Between a toy robot's shoulder and its upper arm we need a link that lets the arm lift sideways by 72°, from hanging 18° outward to level. Take the lift axis as datum. There the link turns on a 5 mm steel pin between two lugs 4.65 mm apart, braked by a 5 × 1.5 mm rubber ring squeezed to 1.15 mm against one lug; on the other arm the ring lies on the other face. A flat plate 7.7 mm inboard of the axis is there to stop the lift at both ends.

The upper arm is a hollow shell of two halves, whose top wall runs from 16.5 to 18.3 mm below the axis and closes round an opening of 7.2 mm across by 8.3 mm fore and aft. A child may pull along the arm with 90 N, or force the lift with 0.34 N m. Both arms take the same piece, 120,000 a year.

One shape for both arms means a ring seat, 0.5 mm deep, in each face of the eye. The eye is 4 mm thick: with the ring standing out by 0.65 mm it fills the 4.65 mm between the lugs.

Two noses on the eye are the stops. A heel lands on the shoulder's plate when the arm hangs, and a horn when it is level. At about 8 mm from the axis, 0.34 N m makes 42 N on the heel.

Below, a stem of 7 × 8 mm passes through the upper arm's top wall, and a head of 10.4 × 9 mm behind it carries the pull. The shell's halves simply close round the stem, so no screw takes the pull. Its rectangular section also keeps the arm from turning on it.

Pockets in stem and neck keep the walls at 1.4 to 2 mm against sink. They leave about 30 mm² in the stem, so 90 N gives 3 MPa, which moulded ABS bears easily. The mould parts down the middle and needs no slides. The gate is at the head, which the arm hides.

CAD program (build123d, mm):

```python
"""Arm link."""

import math
from build123d import *

WALL = 1.8
CORD = 1.5
SHOULDER_TILT = 18
LIFT_X = 12.5
LIFT_RANGE = 90 - SHOULDER_TILT
PIVOT_D = 5
HUB_PLATE = (2.6, 4.8)
EYE_R = 7.4
EYE_T = 4
RING_SEAT = 0.5
CUFF_ROWS = [(-28, 9.3, -8.5, 9, 2), (-26, 10, -10.3, 10.3, 2.6), (-19.5, 10, -10.3, 10.3, 2.6), (-16.5, 7.6, -8, 8, 2)]


def tan(degrees):
    return math.tan(math.radians(degrees))


def spot(axis, at, h):
    """The point at height h along an axis; at is (y, z) for X, (x, z) for Y and (x, y) for Z."""
    return Vector({"X": (h, at[0], at[1]), "Y": (at[0], h, at[1]), "Z": (at[0], at[1], h)}[axis])


def rect(u0, u1, v0, v1, r=0):
    return [(u0, v0, r), (u1, v0, r), (u1, v1, r), (u0, v1, r)]


def inset(corners, by):
    """An outline (u, v, corner radius) with each side moved inward; by is one distance, or one for each side."""
    n = len(corners)
    by = by if isinstance(by, list) else [by] * n
    pts = [complex(*c[:2]) for c in corners]
    hand = math.copysign(1, sum((a.conjugate() * b).imag for a, b in zip(pts, pts[1:] + pts[:1])))
    ways = [(b - a) / abs(b - a) for a, b in zip(pts, pts[1:] + pts[:1])]
    moved = []
    for k, corner in enumerate(corners):
        before, after = ways[k - 1], ways[k]
        a, b, turn = pts[k] + 1j * hand * before * by[k - 1], pts[k] + 1j * hand * after * by[k], (before.conjugate() * after).imag
        p = a + before * ((b - a).conjugate() * after).imag / turn
        radius = corner[2] if len(corner) > 2 else 0
        moved.append((p.real, p.imag, radius and max(radius - math.copysign(1, turn * hand) * (by[k - 1] + by[k]) / 2, 0.4)))
    return moved


def outline(corners, place):
    """A closed wire of lines and arcs; place turns (u, v) into a point. Radii shrink where they would not fit."""
    n, pts = len(corners), [place(*c[:2]) for c in corners]
    half = [math.radians((pts[k] - pts[k - 1]).get_angle(pts[(k + 1) % n] - pts[k])) / 2 for k in range(n)]
    wish = [(c[2] if len(c) > 2 else 0) * math.tan(h) for c, h in zip(corners, half)]
    fits = [min(1, 0.96 * (pts[(k + 1) % n] - pts[k]).length / max(wish[k] + wish[(k + 1) % n], 1e-9)) for k in range(n)]
    bends = []
    for k, p in enumerate(pts):
        back, on, reach = (pts[k - 1] - p).normalized(), (pts[(k + 1) % n] - p).normalized(), wish[k] * min(fits[k - 1], fits[k])
        bends.append((p + back * reach, p + (back + on).normalized() * reach * math.tan(half[k] / 2), p + on * reach) if reach else (p, None, p))
    edges = []
    for (a, middle, b), following in zip(bends, bends[1:] + bends[:1]):
        if middle is not None:
            edges.append(Edge.make_three_point_arc(a, middle, b))
        edges.append(Edge.make_line(b, following[0]))
    return Wire(edges)


def stack(axis, levels, ruled=True):
    """A loft through (height, corners) along an axis."""
    return Solid.make_loft([outline(corners, lambda u, v, h=h: spot(axis, (u, v), h)) for h, corners in levels], ruled)


def slab(corners, axis, a, b, draft=1.0):
    """An outline drawn from a to b along an axis, narrowing by its draft."""
    return stack(axis, [(a, corners), (b, inset(corners, abs(b - a) * tan(draft)))])


def turned(profile, axis, at=(0, 0)):
    """A profile of (radius, height) revolved about an axis through at."""
    face = Face(Wire.make_polygon([spot(axis, (at[0], at[1] + r), h) for r, h in profile]))
    return Solid.revolve(face, 360, Axis(spot(axis, at, 0), spot(axis, (0, 0), 1)))


def rod(d, axis, at, a, b, draft=0.0, bore=0):
    """A pin of diameter d at a, narrowing by its draft toward b."""
    return turned([(bore / 2, a), (d / 2, a), (d / 2 - abs(b - a) * tan(draft), b), (bore / 2, b)], axis, at)


def link_stem(grow=0.0):
    """The arm link's waist, which the upper arm's halves close on."""
    top = CUFF_ROWS[-1][0]
    return [slab(inset(rect(-3.5, 3.5, top - WALL - 1, top + 1), -grow), "Y", 0, way * (4 + grow)) for way in (1, -1)]


top = CUFF_ROWS[-1][0]
neck, head = rect(-5.8, 5.8, top + 0.1, -EYE_R - 0.6), rect(-5.2, 5.2, top - WALL - 1.8, top - WALL - 0.3)
with BuildPart() as link:
    with BuildSketch(Plane.XZ):
        Circle(EYE_R)
        with Locations((0, -EYE_R)):
            Rectangle(9, 5)
        # A heel and a horn, which land on the hub's plate at the two ends of the lift
        for turn, low, high in ((0, -8.6, -2.5), (-LIFT_RANGE, 2.5, 9.5)):
            add(Face(outline(rect(HUB_PLATE[1] - LIFT_X + 0.02, -1, low, high, 0.6), Vector)).rotate(Axis.Z, turn))
    extrude(amount=EYE_T / 2, both=True)
    add([*link_stem(), *(slab(plan, "Y", 0, way * depth) for plan, depth in ((neck, 6), (head, 4.5)) for way in (1, -1))])
    add([slab(rect(s * 2.3 - 1.5, s * 2.3 + 1.5, top + 1.8, -EYE_R - 2.3, 0.6), "Y", way * 1, way * 7, -1) for s in (1, -1) for way in (1, -1)], mode=Mode.SUBTRACT)
    add([slab(rect(-2.1, 2.1, top - WALL - 0.6, top + 0.4, 0.5), "Y", way * 1, way * 7, -1) for way in (1, -1)], mode=Mode.SUBTRACT)
    # The pin's bore, and a seat for the friction ring in each face, so that one link fits both arms
    add([rod(PIVOT_D + 0.2, "Y", (0, 0), -3, 3), *(rod(PIVOT_D + 2 * CORD + 0.5, "Y", (0, 0), way * (EYE_T / 2 - RING_SEAT), way * 3, -1) for way in (1, -1))], mode=Mode.SUBTRACT)

result = link.part
```
